- A robot's battery slides in from the back between two upright side plates. Four of these parts guide it, two below and two above, and tie the plates together.
- The plates' inner faces are 216 mm apart. At each end there is a 5.5 mm hole through the 7 mm plate, sunk from outside so that 1.8 mm stays under a screw's head.
- Datum: the pack's underside. Lower hole axes lie 6 mm below it, upper ones 206.5 mm above it; in each pair they are 40 mm apart.
- The pack is 214 mm wide, 200 mm high and weighs 6.4 kg. It must slide across the parts without catching.
- Load: the pack's weight on the lower two, with shocks from walking.
- Needed: 80 a year.

Pack and holes leave a radius of 6 mm below and 6.5 mm above, so a plain 12 mm round bar fits: the pack rests on the lower pair and has 0.5 mm of play under the upper pair. A round bar has no edge for the pack to catch on.

Each lower rail carries 31 N. Spread over 216 mm that bends it with 31 × 216 / 8 / 170 = 5 N/mm², so even a tenfold shock is harmless to 6061 aluminium.

The bar is bought drawn to 12 mm, so the lathe only faces it to 216 mm, chamfers the ends by 0.4 mm and taps them. The square ends set the distance between the plates. Each end has an M5 thread 12 mm deep, and an M5 × 12 screw through the plate engages 10.2 mm of it. The finish is black anodising.

CAD program (CadQuery, mm):

```python
"""Battery rail, drawn upright: its axis is z, and one end lies on z = 0. In the robot it lies level, from side plate to side plate."""

import cadquery as cq

PITCH = {2: 0.4, 2.5: 0.45, 3: 0.5, 4: 0.7, 5: 0.8, 6: 1, 8: 1.25}
LEAD_IN = 0.4  # chamfer at the bar's ends
TIE_BAR_TAP = (5, 12)
CAGE_X = 108
RAIL_D = 12

diameter = RAIL_D
length = 2 * CAGE_X

thread, depth = TIE_BAR_TAP
core = round(thread - PITCH[thread], 1)
core_depth = depth + 2 * PITCH[thread]  # the core is drilled on by two pitches

bar = (
    cq.Workplane("XY")
    .circle(diameter / 2)
    .extrude(length)
    .faces("<Z or >Z")
    .edges()
    .chamfer(LEAD_IN)
)

# tapped holes, one in each end
for end in (">Z", "<Z"):
    bar = (
        bar.faces(end)
        .workplane(origin=(0, 0, 0))
        .cboreHole(core, thread, depth, core_depth)
    )

result = bar
```
